This insulating slide moves a contactor's four contact bridges 3.5 mm rearward with the magnet; 500,000 a year. X runs right from the magnet's axis, Z forward from the armature's front face, at rest.

- Bridges at X ±4.35 and ±13.05 rest at Z 14.2 and must lift 1 mm. Each is 18 x 4.6 x 1 mm, with a waist 3.4 mm wide and 8.5 mm long. Springs of 3 mm diameter press them from Z 22 with 2.8 N.
- Two return springs, 3.8 mm inside, push at X ±13.05, Z 2.4 with 1.7 N each.
- A forked leaf clamps the slide to the armature. Its tips lie at X ±9.15, Z 1.2, with 4 mm slots.
- Arc chambers are 7.3 mm wide, and slots of 1.7 mm join them. The middle one is 4.5 mm wide. The walls between the chambers start at Z 4.1.
- A 6.3 x 4.3 mm sleeve at X 0, Z 23.6 to 27.1, leads to the front, where fingers press and an add-on block hooks in.
- A 3.5 mm interlock arm meets the slide at X 21.75, Z 14.2.
- Two coil straps, 3 mm wide, stand at X 21.75 up to about Z 6, one above and one below the slide, with 6.1 mm between them.

Keep 8 mm of air between poles.

Four bridges have to move together yet stay insulated, so one moulding has a post in each arc chamber and a 1.2 mm web through the slots between them. PBT-GF30 takes up little moisture, which keeps the sliding fits, and this grade is flame-retardant. The mould parts on the middle plane, so windows and pockets need no slides.

Each bridge enters through a 4.8 mm window and drops into a 3.6 mm seat that holds its waist. The seat is 2.6 mm high; bridge and lift need 2 mm, so it cannot climb out. Pegs centre the springs.

Claws grip the leaf's tips, and 0.3 mm barbs lock its forks. Closed, the springs total 4 x 2.8 + 2 x 1.7 = 14.6 N, or 7.3 N a claw. On a lip 8 mm wide, 1.2 thick and 1 long that bends with 7.3 x 1 / 1.92 = 3.8 MPa.

The 6 x 4 mm tip has an eye for the hook. Pressed home, the eye still lies ahead of the sleeve's rear end, so the chambers stay shut. Two fins lengthen the air path between the middle poles. A short fifth post meets the interlock. It is 4.6 mm thick, which leaves 0.75 mm to each coil strap.

CAD program (FreeCAD, mm):

```python
"""Carrier. X runs from the magnet's axis, but Z from the panel behind the contactor: the armature's front face, the brief's Z 0, lies at Z 43.4 here."""

import math
import FreeCAD as App
import Part
from FreeCAD import Vector

PITCH = 8.7
COLUMNS = [k * PITCH for k in range(-2, 3)]
DRIVE_X = -PITCH / 2  # magnet and carrier act on the middle of the four poles
WALL, CORNER_R, DRAFT, PLAY = 1.2, 0.4, 0.6, 0.1
SLOPE = math.tan(math.radians(DRAFT))
CONTACT_GAP, OVERTRAVEL = 2.5, 1
STROKE = CONTACT_GAP + OVERTRAVEL
FLOOR_Z = 5.5
STRAP_T = 1.5
STRAP_Z = 52
STRAP_FACE = STRAP_Z + STRAP_T
TIP_H = 0.8
BRIDGE_Z = STRAP_FACE + 2 * TIP_H + CONTACT_GAP
SLEEVE_Z = 67
SNAP_PLAY = 0.2
YOKE_T = 2
YOKE_FRONT = 37.8
ARMATURE_T = 2
SHIM_T, REAR_GAP = 0.1, 0.25
PAD_T = 2
PAD_SQUEEZE = 0.25
YOKE_BACK = FLOOR_Z + PAD_T * (1 - PAD_SQUEEZE)
REAR_ARMATURE_Z = YOKE_BACK + YOKE_T + REAR_GAP + STROKE
PLUNGER_Z = (REAR_ARMATURE_Z + ARMATURE_T, YOKE_FRONT + STROKE + SHIM_T)  # its shoulders bear on the armatures, iron on iron
ARMATURE_FACE = PLUNGER_Z[1] + ARMATURE_T
BUTTON_SIZE, BUTTON_Z = (6, 4), 74.9
CARRIER_T, POST_W, WEB_T, BAR_Z = 8, 7, 1.2, (45.8, 47.2)
STUB_T, FIN_T, FIN_Y = 4.6, 0.9, 4.7
SEAT_W, SEAT_H, LOADING_W, SPRING_SEAT_Z = 3.7, 2.6, 4.9, 65.4
CLAW_X, RETURN_X = (8.3, 9.3), 1.5 * PITCH
CONTACT_PEG, RETURN_PEG = (2.1, 1.2), (3.4, 1.8)  # diameter and height
FORK_W = 4
RIDGE_H = 0.3
UP = (0, 1, 0)
DOWN = (0, -1, 0)


def span(size, middle=0):
    return middle - size / 2, middle + size / 2


def box(x, y, z, way=None, radius=0):
    """The solid between three pairs of sizes; with a way, it narrows by the draft in that direction, and may have round corners."""
    (x0, x1), (y0, y1), (z0, z1) = sorted(x), sorted(y), sorted(z)
    inset = (y1 - y0) * SLOPE
    a = inset if way == DOWN else 0  # at the low y end
    b = inset if way == UP else 0  # at the high y end
    solid = Part.makeWedge(x0 + a, y0, z0 + a, z0 + b, x0 + b, x1 - a, y1, z1 - a, z1 - b, x1 - b)
    if radius:
        middle = (y0 + y1) / 2
        solid = solid.makeFillet(radius, [e for e in solid.Edges if abs(e.CenterOfMass.y - middle) < 1e-4])
    return solid


def copies(solid, places):
    return [solid.translated(Vector(x, y, 0)) for x, y in places]


*posts, stub = [(x - DRIVE_X, 0) for x in COLUMNS]
half, head, lip_z = (0, CARRIER_T / 2), SPRING_SEAT_Z + WALL, ARMATURE_FACE + WALL

# A post for each pole, and a short one that an interlock meets through the side slot
carrier = box((posts[0][0] - POST_W / 2, stub[0] + POST_W / 2), half, BAR_Z, UP)
carrier = carrier.multiFuse(
    copies(box(span(POST_W), half, (BAR_Z[0], head), UP), posts)
    + [box(span(POST_W, stub[0]), half, (BAR_Z[0], BRIDGE_Z), UP)]
).removeSplitter()
pocket = box(span(LOADING_W), (WEB_T / 2, CARRIER_T / 2), (BAR_Z[1], BRIDGE_Z - WALL), DOWN, CORNER_R)
for tool in copies(pocket, posts + [stub]):
    carrier = carrier.cut(tool)
carrier = carrier.cut(box(span(PITCH, stub[0]), (STUB_T / 2, CARRIER_T), (ARMATURE_FACE, head)))

# The web runs in the slots of the phase barriers; two fins keep 8 mm of air between the middle poles
for x in span(PITCH - POST_W + FIN_T):
    carrier = carrier.fuse(box(span(FIN_T, x), (0, FIN_Y), (BAR_Z[0], head), UP)).removeSplitter()
for web in (
    box((posts[0][0], stub[0]), (0, WEB_T / 2), (BAR_Z[1] - PLAY, BRIDGE_Z - WALL)),
    box(span(2 * RETURN_X), (0, WEB_T / 2), (BAR_Z[1], head - PLAY)),
):
    carrier = carrier.fuse(web).removeSplitter()

# A bridge goes in through the wide window and drops into the narrow seat
window = box(span(LOADING_W), half, (BRIDGE_Z + SEAT_H, SPRING_SEAT_Z + CARRIER_T / 2 * SLOPE), DOWN, CORNER_R)
seat = box(span(SEAT_W), half, (BRIDGE_Z - CARRIER_T / 2 * SLOPE, SPRING_SEAT_Z), DOWN)
for tool in copies(window, posts) + copies(seat, posts):
    carrier = carrier.cut(tool)

# The tip has an eye for the hook of an add-on block; the eye never passes the housing's sleeve
carrier = carrier.fuse(box(span(BUTTON_SIZE[0]), (0, BUTTON_SIZE[1] / 2), (head - WALL / 2, BUTTON_Z)))
carrier = carrier.cut(box(span(BUTTON_SIZE[0] - 2 * WALL), half, (SLEEVE_Z + STROKE + WALL / 2, BUTTON_Z - WALL)))

# Claws for the wing tips of the coupling spring
for s in (1, -1):
    lip, root, back = s * CLAW_X[0], s * CLAW_X[1], s * (CLAW_X[1] + WALL)
    carrier = carrier.fuse(box((root, back), half, (ARMATURE_FACE, BAR_Z[0] + WALL), UP)).removeSplitter()
    carrier = carrier.fuse(box((lip, back), half, (ARMATURE_FACE, lip_z), UP)).removeSplitter()
carrier = carrier.fuse(carrier.mirror(Vector(0, 0, 0), Vector(0, 1, 0))).removeSplitter()

# The fork of each wing snaps over a barb
ramp, catch = SNAP_PLAY - FORK_W / 2, FORK_W / 2
corners = [(ramp, lip_z - PLAY), (catch, lip_z - PLAY), (catch, lip_z + RIDGE_H), (0, lip_z + RIDGE_H)]
for s in (1, -1):
    x = min(s * (CLAW_X[0] + PLAY), s * (CLAW_X[1] + PLAY))
    profile = Part.makePolygon([Vector(x, y, z) for y, z in corners + corners[:1]])
    barb = Part.Face(profile).extrude(Vector(CLAW_X[1] - CLAW_X[0], 0, 0))
    carrier = carrier.fuse(barb)
for places, (d, h), z in ((posts, CONTACT_PEG, SPRING_SEAT_Z), (posts[::3], RETURN_PEG, BAR_Z[0])):
    for x, y in places:
        carrier = carrier.fuse(Part.makeCone(d / 2 - 2 * PLAY, d / 2, h + PLAY, Vector(x, y, z - h)))

result = carrier.removeSplitter()
Part.show(result)
```
